We need the pivot on which a folding propeller blade turns. Heights are from the hub's pad, positive upward.

Below the pad the aluminium hub is 4.5 mm thick, with an 8 mm hole and, from underneath, a recess of 11 mm diameter and 1.1 mm depth. Nothing may stand out of the underside. Above the pad, the blade with its washers and springs needs 13.7 mm; the bores are 8.2 mm, apart from a shim of 8 mm. On top lies a 3.04 mm plate with a 6 mm hole, held down by an M4 x 10 button-head screw that goes into your part.

The blade pulls sideways with 1.7 kN, centred 6 mm above the pad. The screw should not carry any of it. The blade is folded by hand and swings out when the rotor starts. Rain and dust are normal. Quantity is 1,800 a year.

The pivot is a beam held in the hub below and the plate above, with a hollow for the screw. It is turned from 303 stainless, which cuts cleanly and needs only passivating against rain.

The seat is 8.03 mm, pressed in the 8 mm hole from below. A 10 x 1 mm flange lies in the recess, 0.1 mm below the surface, and stops the M4 screw from drawing the sleeve up.

The journal is 7.95 mm in diameter and exactly 13.7 mm long, so its shoulder sets the height of the plate and tightening the screw cannot pinch the blade. A 5.96 mm spigot, 2.8 mm high, pilots the plate and takes the upper share of the pull.

The M4 thread runs 12 mm down from the top. With that hollow, the blade's pull bends the journal with about 6.1 N m / 46 mm³ = 133 MPa, which 303 stands.

The part in FreeCAD (millimetres):

```python
"""Blade sleeve."""

import FreeCAD as App
import Part
from FreeCAD import Vector

CORE = {3: 2.5, 4: 3.3, 5: 4.2}
LEAD_IN = 0.4
PRESS = 0.03  # on the diameter
PAD_H = 4.5
PIVOT_SEAT, JOURNAL, SLEEVE_FLANGE, SLEEVE_SPIGOT = 8, (7.95, 13.7), (10, 1), (6, 2.8)  # a blade's sleeve: pressed in the hub, piloted in the plate
SLEEVE_THREAD = 12
SLEEVE_RECESS = (11, 1.1)


def half_section(points):
    """A face of (r, z) points, to revolve about z."""
    corners = [Vector(r, 0, z) for r, z in points]
    return Part.Face(Part.makePolygon(corners + corners[:1]))


def sleeve_section():  # z = 0 is the hub's pad
    (flange, thick), (journal, long), (spigot, high), seat = SLEEVE_FLANGE, JOURNAL, SLEEVE_SPIGOT, (PIVOT_SEAT + PRESS) / 2
    low, top, pilot = SLEEVE_RECESS[1] - thick - PAD_H, long + high, spigot / 2 - 0.02
    return [(CORE[4] / 2, low), (flange / 2, low), (flange / 2, low + thick), (seat, low + thick), (seat, -LEAD_IN), (journal / 2, 0), (journal / 2, long - 0.2), (journal / 2 - 0.2, long),
            (pilot, long), (pilot, top - 0.3), (pilot - 0.3, top), (2, top), (2, top - SLEEVE_THREAD), (CORE[4] / 2, top - SLEEVE_THREAD)]


section = sleeve_section()

result = half_section(section).revolve(Vector(0, 0, 0), Vector(0, 0, 1), 360)
Part.show(result)
```
